The front arms of our folding quadcopter are open underneath. Design what closes them and also carries the landing leg. Heights are from the arm's top, distances from its hinge.

The floor is at -40.3. The arm's round pod, centred 68.5 out, is 19.4 mm across with a 17.6 mm nose 3 mm further on, and ends at -9.5. From 55.6 out to the pod the arm, 10.6 mm wide, ends there too. Further inboard, the channel is 8.5 mm wide; its edge is at -12.6, rising to -8.5 between 25 and 21 out. At the root, a 6 mm hinge eye and a 2.4 mm web on the centreline, out to 8.5, also reach down to -8.5, and thicker sides narrow the channel to 7 mm as far as 8.5 out; by 10.3 it is back to its full width. The body's lower shell passes under the root at -8.6 and can hold up the inner end of what you design. The arm offers 1.1 mm cored holes at 58.0, ±6.75 and at 78.5 on the centreline. A shaft head turns inside the pod down to -10.7.

The motor's underside is at -9.5; a 2.5 mm rubber pad, 55.5 out, must press on it.

A rotor guard pushes in from the nose: two prongs, tops at -9.6, outer faces 9.6 mm apart, 2.8 mm high on the right and 2.0 on the left, barbs 10.6 mm across and ending 71.7 out.

A 1 m fall of the 101 g aircraft, 1 J, may land on this leg. We need 400,000 a year.

Leg, pod floor and channel strip become one ABS moulding, so the leg has no joint to break. Whether it takes the full 1 J is to be tested.

The leg is 26.3 mm long and tapers from 11.5 x 6.6 mm to 6.4 x 4.2. It is hollow with 1.2 mm walls and opens into the pod, so the mould's core simply pulls upward and no thick section sinks.

The strip is 1.15 mm thick and 8.3 mm wide, to drop between the channel's walls. Its inner face lies 1.95 mm under the motor, which squeezes the 2.5 mm pad by about a fifth. At the root the strip narrows to 6.5 mm and forks round the web into two fingers; the lower shell holds them up, so this end needs no screw.

Three small screws hold it: two beside the motor, where the pad pushes, and one in a sunk seat at the nose. On either side of that seat a window takes a guard prong, and a 1.2 mm wall catches its barb. The left window is 0.8 mm shallower, so a guard won't go in upside down.

CAD program (FreeCAD, mm):

```python
"""Front cover."""

import FreeCAD as App
import Part
from FreeCAD import Vector
import math

SIDES = (1, -1)
WALL = 1.1  # shells and pods
THIN = 1.0  # arms, ribs and small cases
DRAFT = 1.0
FINE_DRAFT = 0.6  # ribs, posts and bores
PLAY = 0.1
SMALL_CLEAR = 1.6
SMALL_HEAD = 2.9
FRONT_Z = 40.3
TONGUE_ROOT = 6.6
TONGUE_T = 1.7
ARM_L, ARM_W, ARM_DEPTH = 68.5, 10.7, 12.6
ROOT_BOTTOM = -8.5
RAMP_X = (21, 25)
POD_D, POD_NOSE, POD_NOSE_D = 19.4, 3.0, 17.6
POD_SEAM = -9.5
POD_BOTTOM = -14.0
EAR_AT = (58.0, 6.75)
EAR_D = 3.6
EAR_BOTTOM = -10.7
SEAM_X = 55.6
LEG_X, LEG_TOP, LEG_FOOT = ARM_L + 2, (11.5, 6.6), (6.4, 4.2)
COVER_START, STRIP_T, LEG_WALL, WEB_T, KEEL = 3.3, 1.15, 1.2, 1.2, (TONGUE_ROOT + 1.9, 2.4)
COVER_SCREWS = ((EAR_AT[0], EAR_AT[1]), (EAR_AT[0], -EAR_AT[1]), (ARM_L + 10, 0))  # the one at the nose
KEY_W = 9.8
KEY_H = 3.0
KEY_CATCH = 3.2
PRONG_W = (2.0, 1.3)
KEY_STEP = {1: 0.8, -1: 0}  # the left prong and its window are 0.8 less high, with their tops level with the right ones, so a guard won't go in upside down


def tan(angle):
    return math.tan(math.radians(angle))


def oblong(x0, x1, y0, y1):
    (x0, x1), (y0, y1) = sorted((x0, x1)), sorted((y0, y1))
    return [(x0, y0), (x1, y0), (x1, y1), (x0, y1)]


def inset(points, by):
    """The oblong with every side moved inward."""
    (x0, y0), (x1, y1) = points[0], points[2]
    return oblong(x0 + by, x1 - by, y0 + by, y1 - by)


def polygon(points, z):
    corners = [Vector(x, y, z) for x, y in points]
    return Part.makePolygon(corners + corners[:1])


def arc(x, y, z, radius, start, end):
    circle = Part.Circle(Vector(x, y, z), Vector(0, 0, 1), radius)
    return Part.ArcOfCircle(circle, math.radians(start), math.radians(end))


def joined(arcs):
    """A closed wire of arcs with straight lines between them."""
    edges = []
    for a, b in zip(arcs, arcs[1:] + arcs[:1]):
        edges += [a.toShape(), Part.LineSegment(a.EndPoint, b.StartPoint).toShape()]
    return Part.Wire(edges)


def rounded(length, width, radius, z, at=(0, 0)):
    x, y = length / 2 - radius, width / 2 - radius
    corners = ((x, y), (-x, y), (-x, -y), (x, -y))
    return joined([arc(at[0] + dx, at[1] + dy, z, radius, 90 * k, 90 * (k + 1)) for k, (dx, dy) in enumerate(corners)])


def slot(length, width, z, at=(0, 0)):
    reach = (length - width) / 2
    return joined([arc(at[0] - reach, at[1], z, width / 2, 90, 270), arc(at[0] + reach, at[1], z, width / 2, -90, 90)])


def loft(sections):
    return Part.makeLoft(sections, True, True)


def block(points, z0, z1, draft=0.0):
    """A prism from z0 to z1 that narrows toward z1 by the draft."""
    if draft:
        return loft([polygon(points, z0), polygon(inset(points, abs(z1 - z0) * tan(draft)), z1)])
    return Part.Face(polygon(points, z0)).extrude(Vector(0, 0, z1 - z0))


def across(profile, y0=-60, y1=60):
    """A side profile (x, z) drawn out across the product."""
    corners = [Vector(x, y0, z) for x, z in profile]
    return Part.Face(Part.makePolygon(corners + corners[:1])).extrude(Vector(0, y1 - y0, 0))


def peg(at, d, z0, z1, draft=0.0):
    """A round peg or hole of diameter d at z0 that narrows toward z1 by the draft."""
    base, direction, height = Vector(at[0], at[1], z0), Vector(0, 0, z1 - z0), abs(z1 - z0)
    if draft:
        return Part.makeCone(d / 2, d / 2 - height * tan(draft), height, base, direction)
    return Part.makeCylinder(d / 2, height, base, direction)


def fillet_bottom(shape, z, radius):
    """Round the edges that lie at height z."""
    return shape.makeFillet(radius, [e for e in shape.Edges if abs(e.CenterOfMass.z - z) < 0.001])


def half_width(z):
    """Half the arm's width at a height below its top."""
    return ARM_W / 2 - (z + ARM_DEPTH) * tan(DRAFT)


def pod_outline(by, z, nose=POD_NOSE):
    """The pod's egg shape: a round drum and a smaller nose."""
    big, small = POD_D / 2 - by, POD_NOSE_D / 2 - by
    turn = math.degrees(math.acos((big - small) / nose))
    return joined([arc(ARM_L, 0, z, big, turn, 360 - turn), arc(ARM_L + nose, 0, z, small, -turn, turn)])


def pod_section(depth, z):
    return pod_outline(depth + abs(z - POD_SEAM) * tan(1.5), z)


def leg_section(depth, z):
    share = (z - POD_BOTTOM) / (-FRONT_Z - POD_BOTTOM)
    length, width = (a + (b - a) * share - 2 * depth for a, b in zip(LEG_TOP, LEG_FOOT))
    return rounded(length, width, 0.45 * width, z, (LEG_X, 0))


def cover_strip():
    """Side profile of the strip that closes the arm's underside."""
    lower = [(COVER_START, ROOT_BOTTOM), (RAMP_X[0], ROOT_BOTTOM), (RAMP_X[1], -ARM_DEPTH), (SEAM_X + 1, -ARM_DEPTH)]
    return lower, [(x + 0.5 * (0 < k < 3), z + STRIP_T) for k, (x, z) in enumerate(lower)]


def key_window(side):
    return oblong(ARM_L + KEY_CATCH - 1, ARM_L + 20, side * (KEY_W / 2 - PRONG_W[0] - 2 * PLAY), side * KEY_W / 2)


leg = True

strip = half_width(ROOT_BOTTOM + THIN) - THIN - PLAY
floor = POD_BOTTOM + WALL

pod = loft([pod_section(0, z) for z in (POD_BOTTOM, POD_SEAM)])
part = fillet_bottom(pod, POD_BOTTOM, 1.4)
part = part.fuse(block(oblong(SEAM_X + 0.1, ARM_L - 5, -half_width(POD_SEAM), half_width(POD_SEAM)), POD_SEAM, -ARM_DEPTH, DRAFT))
for side in SIDES:
    part = part.fuse(peg((EAR_AT[0], side * EAR_AT[1]), EAR_D, POD_SEAM, EAR_BOTTOM))
part = part.removeSplitter()
if leg:
    shank = loft([leg_section(0, z) for z in (-FRONT_Z, POD_BOTTOM + 0.5)])
    part = part.fuse(fillet_bottom(shank, -FRONT_Z, 0.8)).removeSplitter()
    part = part.cut(loft([leg_section(LEG_WALL, z) for z in (1.5 - FRONT_Z, floor + 0.5)]))
part = part.cut(loft([pod_section(WALL, z) for z in (floor, POD_SEAM)]))
part = part.cut(block(oblong(SEAM_X - 1, ARM_L - 6, -strip, strip), STRIP_T - ARM_DEPTH, POD_SEAM + 1))
lower, upper = cover_strip()
part = part.fuse(across(lower + upper[::-1], -strip, strip)).removeSplitter()

# The strip ends in two fingers, which the lower shell traps under the root
part = part.cut(block(oblong(0, KEEL[0] + 0.2, -KEEL[1] / 2 - 0.2, KEEL[1] / 2 + 0.2), ROOT_BOTTOM - 1, 0))
finger = strip - (TONGUE_T - THIN) - 0.2
for side in SIDES:
    part = part.cut(block([(x, side * y) for x, y in ((0, finger), (KEEL[0], finger), (KEEL[0] + 3, strip + 0.1), (0, strip + 0.1))], ROOT_BOTTOM - 1, 0))

# Sockets for the guard's prongs, and between them the sunk seat of the nose screw
boss = peg(COVER_SCREWS[2], SMALL_HEAD + 2 * WEB_T, floor - 0.3, POD_SEAM, FINE_DRAFT)
part = part.fuse(boss.common(pod)).removeSplitter()
for side in SIDES:
    socket = block(oblong(ARM_L + KEY_CATCH, ARM_L + 8.8, side * (KEY_W / 2 - PRONG_W[1]), side * (KEY_W / 2 + WEB_T)), floor - 0.3, POD_SEAM, FINE_DRAFT)
    part = part.fuse(socket).removeSplitter()
    part = part.cut(block(key_window(side), POD_SEAM - KEY_H + KEY_STEP[side], POD_SEAM + 1))
seat_at, spread = (COVER_SCREWS[2][0] + 2, 0), 2 * 4 * tan(FINE_DRAFT)
part = part.cut(loft([
    slot(SMALL_HEAD + 4, SMALL_HEAD, EAR_BOTTOM, seat_at),
    slot(SMALL_HEAD + 4 + spread, SMALL_HEAD + spread, EAR_BOTTOM - 4, seat_at),
]))
for at in COVER_SCREWS:
    part = part.cut(peg(at, SMALL_CLEAR, EAR_BOTTOM, POD_SEAM))

result = part.removeSplitter()
Part.show(result)
```
